Two small stepper motors each turn a valve spool through a coupling, and need a common mount above the valve block. Datum: the point midway between the two shafts. The shafts stand at x = ±28 mm and point down. The motors are NEMA 17: 42 mm square, 22 mm pilot 2 mm high, four M3 threads on a 31 mm square, 4.5 mm deep, 440 g each, at most 0.45 N m.

Four hexagon posts with M4 threads rise from the block at x = ±66, y = ±14 mm, and the mount rests on them. The couplings take up small errors of alignment. The place is dry, behind a service hatch, with oil fittings close by; stay within 170 x 60 mm, and short of y = -25 mm: two accumulators, 50 mm across, stand beside the mount at x = ±41, y = -50 mm. We need 150 a year.

Two motors of under half a kilogram and 0.45 N m load this mount very little. What matters is that the holes are in the right places, and one laser cut puts them all in a flat steel plate. S235 is enough; the plate is then tumbled and coated.

I make it 3 mm thick. An M3 x 6 screw from below then has 3 mm of thread in the motor and can't bottom in its 4.5 mm hole.

Each shaft has a 22.3 mm hole that centres the motor by its pilot, with four 3.4 mm holes round it. Four 4.5 mm holes fit the posts, which stand 17 mm outside the motors' sides, so their screws can be reached from above. The outline is 152 x 46 mm with 4 mm corners: 2 mm past the motors on each long side, and 10 mm past the posts at each end. Its edge at y = -23 mm clears the accumulators by 2 mm.

The part in build123d (millimetres):

```python
"""Motor plate. The point midway between the shafts is at x = 0, y = 17; the motors stand on the upper face."""

from build123d import *

CUT, SIDES = Mode.SUBTRACT, (-1, 1)
CLEAR = {3: 3.4, 4: 4.5, 5: 5.5, 6: 6.6, 8: 9.0, 10: 11.0, 12: 13.5}  # ISO 273 medium


def corners(x, y):
    return [(i * x, j * y) for i in SIDES for j in SIDES]


def mirrored(*points):
    return [(side * x, y) for x, y in points for side in SIDES]


BLOCK = (152, 130, 48)
CIRCUITS = (-28, 28)
SPOOL_Y = 17
MOTOR_POSTS = mirrored((66, SPOOL_Y - 14), (66, SPOOL_Y + 14))
STEPPER_PILOT = 22
STEPPER_SCREWS = corners(15.5, 15.5)
MOTOR_PLATE, MOTOR_PLATE_T = (BLOCK[0], 46, 4), 3

with BuildPart() as part:
    with BuildSketch():
        with Locations((0, SPOOL_Y)):
            RectangleRounded(*MOTOR_PLATE)
        with Locations(*[(x, SPOOL_Y) for x in CIRCUITS]):
            Circle(STEPPER_PILOT / 2 + 0.15, mode=CUT)
            with Locations(*STEPPER_SCREWS):
                Circle(CLEAR[3] / 2, mode=CUT)
        with Locations(*MOTOR_POSTS):
            Circle(CLEAR[4] / 2, mode=CUT)
    extrude(amount=MOTOR_PLATE_T)

result = part.part
```
